One end of a tension spring has to be anchored on a flat, swinging steel arm under a table leaf.

- The arm is 2.5 mm thick, with an ear 10 mm wide at the anchor.
- Behind the arm, a fixed steel tab passes the anchor at a distance of 0.3 mm.
- The spring has 1 mm wire and closed loops, 6 mm inside. Its axis must run 6.5 mm in front of the arm's face, parallel to it, to clear a rivet head.
- The pull reaches 33 N, and its direction turns as the arm swings.
- The loop is slipped on by hand, and must not come off when the spring jerks.
- Needed: 800 a year, fitted at the bench.

Nothing may stand out behind the arm, so the stud's 3 mm tail is peened into a 90 degree countersink, 4.5 mm wide, and ends flush. A 4 mm shoulder seats on the front face.

The head is 5.6 mm across: the 6 mm loop slips over it, but the pull then draws the loop against the 4 mm stem, under the head's rim. The head starts 7.5 mm above the arm, which leaves the wire 0.5 mm of freedom toward the head with the spring's axis at 6.5 mm. Toward the arm, a plain stem would let the loop slide down 6 mm, and the spring could then catch on the rivet head. So the stem has a collar, 7 mm wide and 1 mm thick, with its top 5.5 mm above the arm, which leaves a 4 mm neck, 2 mm long, with 0.5 mm of freedom on each side of the wire. The 6 mm loop can't be pushed down past the collar, as it could past a foot no wider than the head, and the 4 mm stem below leaves room for the coils.

The stud at the spring's other end needs the same collar, with its top 8.3 mm above its own arm, to keep the axis parallel. This is asked of that stud's designer.

The weakest section is the tail at the seat: 33 N x 6.5 mm / 2.65 mm³ = 81 MPa. Soft C10C steel carries that and still peens without cracking. The stud is turned from bar and zinc-plated.

The part in CadQuery (millimetres):

```python
"""Ear stud, drawn as set: its tail is turned straight, 3 mm thick, and flared only by peening. The arm's front face is at z = 0. The spring's loop slips over its head, and the collar stops it there."""

import cadquery as cq

SHEET = 2.5
STUD = 4
STUD_HEAD = (5.6, 1)
STUD_COLLAR = (7, 1)  # wider than the spring's 6 mm loop
STUD_TAIL = 3
STUD_SINK = 4.5
SPRING_WIRE = 1
SPRING_OFF = 9

height = SPRING_OFF + SPRING_WIRE - SHEET
head = STUD_HEAD
collar, ledge = STUD_COLLAR, SPRING_OFF - SPRING_WIRE - SHEET  # the collar's top is as far below the wire as the head is above it

r, tail, sink = STUD / 2, STUD_TAIL / 2, STUD_SINK / 2

result = (
    cq.Workplane("XZ")
    .polyline([
        (0, -SHEET),
        (sink, -SHEET),
        (tail, sink - tail - SHEET),
        (tail, 0),
        (r, 0),
        (r, ledge - collar[1]),
        (collar[0] / 2, ledge - collar[1]),
        (collar[0] / 2, ledge),
        (r, ledge),
        (r, height),
        (head[0] / 2, height),
        (head[0] / 2, height + head[1]),
        (0, height + head[1]),
    ])
    .close()
    .revolve(360, (0, 0, 0), (0, 1, 0))
)
```
